On an exercise machine, a short post rises from the spine and carries a removable mast. Measure from the middle of the post's foot, on the spine's flat top, which is 50 mm wide. The post leans 7° rearward. The mast is a square tube, 41 mm clear inside, that slides down over the post to 411 mm along it; four M8 screws enter from the two sides at 424 and 476 mm and need captive nuts. A beam 30 mm wide and 80 mm high is welded to the rear face, centred at 243 mm. A brake cable and a sensor lead enter from behind at 378 mm through a 12 mm grommet, and an M4 cover screw enters each side at 373 mm, 8 mm forward of centre. The mast brings 140 N m sideways, and 250 N fore and aft at 850 mm above the spine. Yearly need: 20,000.

The mast's bore decides the section: a 40 × 40 square tube leaves 0.5 mm a side, and its 5 mm corners clear the mast's inside corners. I take a 4 mm wall in S235. The mast's loads make 213 N m at the foot one way and 140 N m the other; over 5,900 mm³ that is about 60 MPa at a corner. The same wall gives the M4 cover screws four millimetres of thread without an insert.

The tube is sawn to 511 mm along its axis, with a 7° mitre at the foot so that it stands flat on the spine for welding. Holes of 10.5 mm take the collars of M8 weld nuts, which sit inside where the mast can slide past them. The cable hole is in the rear face only, so the cables run up inside the tube.

The part in CadQuery (millimetres):

```python
"""Post. z runs up its axis, with zero 856 mm above the middle of the foot; x points rearward, square to the axis."""

import math
import cadquery as cq

SPINE, SPINE_Z = (50, 40, 2, 4), 40
SPINE_TOP = SPINE_Z + SPINE[1] / 2
WELD_NUT_HOLE = 10.5
LEAN, AXLE_X, AXLE_Z = 7, 152, 910
MAST_AT = cq.Location((AXLE_X, 0, AXLE_Z), (0, 1, 0), LEAN)
MAST_SCREWS = (-432, -380)
POST, POST_TOP = (40, 40, 4, 5), -345
POST_FOOT = (SPINE_TOP - AXLE_Z) / math.cos(math.radians(LEAN))
GROMMET_HOLE = 12
CRANK_H = -613
FLY_R = 118
RING_T = 2
RING_R = FLY_R + 0.2 + RING_T
CARRIER = (3, 25)
MAGNET_T = 8
MAGNET_GAP = 2
CARRIER_R = RING_R + MAGNET_GAP + MAGNET_T + CARRIER[0] / 2
CARRIER_PIN = 6
CARRIER_PIN_ANGLE = 100
BRAKE_TIP_Z = (CARRIER_R + (CARRIER[0] + CARRIER_PIN) / 2) * math.sin(math.radians(CARRIER_PIN_ANGLE))
CABLE_Z = BRAKE_TIP_Z + 1
POST_SCREW = 85, 431  # on the machine: level rearward from the front stabiliser's axis, and up from the floor
POST_TAP = 4

w, h, wall, r = POST
foot_rise = w / 2 * math.tan(math.radians(LEAN))
tap_x, _, tap_z = (MAST_AT.inverse * cq.Location((POST_SCREW[0], 0, POST_SCREW[1]))).toTuple()[0]

bore = (
    cq.Workplane("XY", origin=(0, 0, POST_FOOT - 10))
    .rect(w - 2 * wall, h - 2 * wall)
    .extrude(POST_TOP - POST_FOOT + 20)
    .edges("|Z")
    .fillet(r - wall)
)

# The foot is cut at the mast's lean
post = (
    cq.Workplane("XZ")
    .polyline([
        (-w / 2, POST_FOOT - foot_rise),
        (w / 2, POST_FOOT + foot_rise),
        (w / 2, POST_TOP),
        (-w / 2, POST_TOP),
    ])
    .close()
    .extrude(h / 2, both=True)
    .edges("|Z")
    .fillet(r)
    .cut(bore)
)

grommet_hole = (
    cq.Workplane("YZ", origin=(0, 0, CRANK_H + CABLE_Z))
    .circle(GROMMET_HOLE / 2)
    .extrude(w / 2 + 1)
)
weld_nut_holes = (
    cq.Workplane("XZ")
    .pushPoints([(0, z) for z in MAST_SCREWS])
    .circle(WELD_NUT_HOLE / 2)
    .extrude(h / 2 + 1, both=True)
)
taps = (
    cq.Workplane("XZ")
    .center(tap_x, tap_z)
    .circle(POST_TAP / 2)
    .extrude(h / 2 + 1, both=True)
)

result = post.cut(grommet_hole).cut(weld_nut_holes).cut(taps)
```
